- Covers the rear of a hot bath and carries pump, heater, sensors and control head; all lift out with it.
- Datum: tank centre line, inner back wall; (right, forward) in mm.
- The tank's mouth is 142 wide, has corners of radius 45 and starts at −5. Keep it open from 130 forward for a flask.
- Deck: 180 wide, from −84; M4 threads at ±77.5, rows −54, 46, 124.
- M4 screws: motor (−29, 46), (19, 46); pump (−26.7, 74.8), (16.7, 17.2); stiffening plate (−54.5, 20.5), (−54.5, 85.5).
- Pump shaft, 6 mm: (−5, 46).
- Pipes, 12 mm: (−56.5, 36), (−56.5, 70).
- Heater, M10: (43, 32), (38, 56). Sensors, M8: (−10, 80), (15, 80), (40, 80).
- Head, M3 from above: −36.5 and 63.5, rows 32, 85.
- Seal ring, 19 mm, on the deck: (60.5, −3.5).
- M4 earth stud: (33, 16).
- Motor: 1.4 kg. Vapour to 130 °C. 2,000 yearly.

Pump, heater and sensors hang from this part, and its underside stands in hot vapour. It is a flat plate of 1.5 mm stainless steel, laser cut. The outline and all holes are cut in one setting, which keeps pump, motor and pipes in line.

- **Outline:** 166 × 201 mm. It rests on the deck for 12 mm on each side of the mouth. The front edge lies at 130 mm, where the flask's opening starts.
- **Deck screws:** six, so the head comes off as one unit.
- **Stiffness:** the stiffening plate underneath bears the motor, so this plate can stay thin.
- **Threads for the head:** four 4.2 mm holes take M3 clinch nuts, because nobody can hold a loose nut under the plate while it covers the tank.
- **Shaft hole:** 8.5 mm leaves 1.25 mm round the shaft, so it cannot rub.
- **Seal hole:** 20.5 mm lets the 19 mm ring pass through and seal on the deck itself.

CAD program (CadQuery, mm):

```python
"""Bridge. x points right from the tank's centre line, y forward; y = 0 lies 96 mm forward of the tank's inner back wall, z = 0 on the deck."""

from math import acos, atan2, degrees, hypot
import cadquery as cq

T2 = 1.5
M4_CLEAR = 4.5
M3_CLINCH = 4.2
PLATE_W = 166
BRIDGE_BACK = -167
BRIDGE_FRONT = 34
BRIDGE_SCREWS = [(x, y) for x in (-77.5, 77.5) for y in (-150, -50, 28)]
HEAD_X = 13.5
CHASSIS_SCREWS = [(HEAD_X + x, y) for x in (-50, 50) for y in (-64, -11)]
BRIDGE_EARTH = (33, -80)
DUCT = (60.5, -99.5)
DUCT_D = 15
PIPE_D = 12
PIPE_X = -56.5
FLOW_Y = -60
RETURN_Y = -26
PIPE_SCREWS = [(PIPE_X + 2, FLOW_Y - 15.5), (PIPE_X + 2, RETURN_Y + 15.5)]
PUMP_X = -5
PUMP_Y = -50
PUMP_Z = 207
CHAMBER_R = 29
POST_R = 36
OUTLET_OFF, OUTLET_REACH = CHAMBER_R - PIPE_D / 2, hypot(PIPE_X - PUMP_X, FLOW_Y - PUMP_Y)
PUMP_TURN = degrees(atan2(FLOW_Y - PUMP_Y, PIPE_X - PUMP_X) - acos(OUTLET_OFF / OUTLET_REACH)) + 270
MOTOR_HOLES = 48
PILLARS = [(PUMP_X + s * MOTOR_HOLES / 2, PUMP_Y) for s in (-1, 1)]
HEATER_LEGS = [(43, -64), (38, -40)]
PROBES = [(-10, -16), (40, -16)]
FLOAT = (15, -16)

PUMP = cq.Location((PUMP_X, PUMP_Y, PUMP_Z), (0, 0, PUMP_TURN))
LUGS = [(0, -POST_R), (0, POST_R)]
POSTS = [(PUMP * cq.Location((x, y, 0))).toTuple()[0][:2] for x, y in LUGS]
PIPES = [(PIPE_X, FLOW_Y), (PIPE_X, RETURN_Y)]

bridge = (
    cq.Workplane("XY")
    .box(PLATE_W, BRIDGE_FRONT - BRIDGE_BACK, T2, centered=(True, False, False))
    .translate((0, BRIDGE_BACK, 0))
    .edges("|Z")
    .fillet(3)
)
for points, d in ((BRIDGE_SCREWS + PIPE_SCREWS + PILLARS + POSTS, M4_CLEAR), (CHASSIS_SCREWS, M3_CLINCH), (PIPES, PIPE_D + 0.5),
                  (HEATER_LEGS, 10.5), (PROBES + [FLOAT, (PUMP_X, PUMP_Y)], 8.5), ([DUCT], DUCT_D + 5.5), ([BRIDGE_EARTH], 4)):
    bridge = bridge.cut(cq.Workplane("XY").pushPoints(points).circle(d / 2).extrude(T2))

result = bridge
```
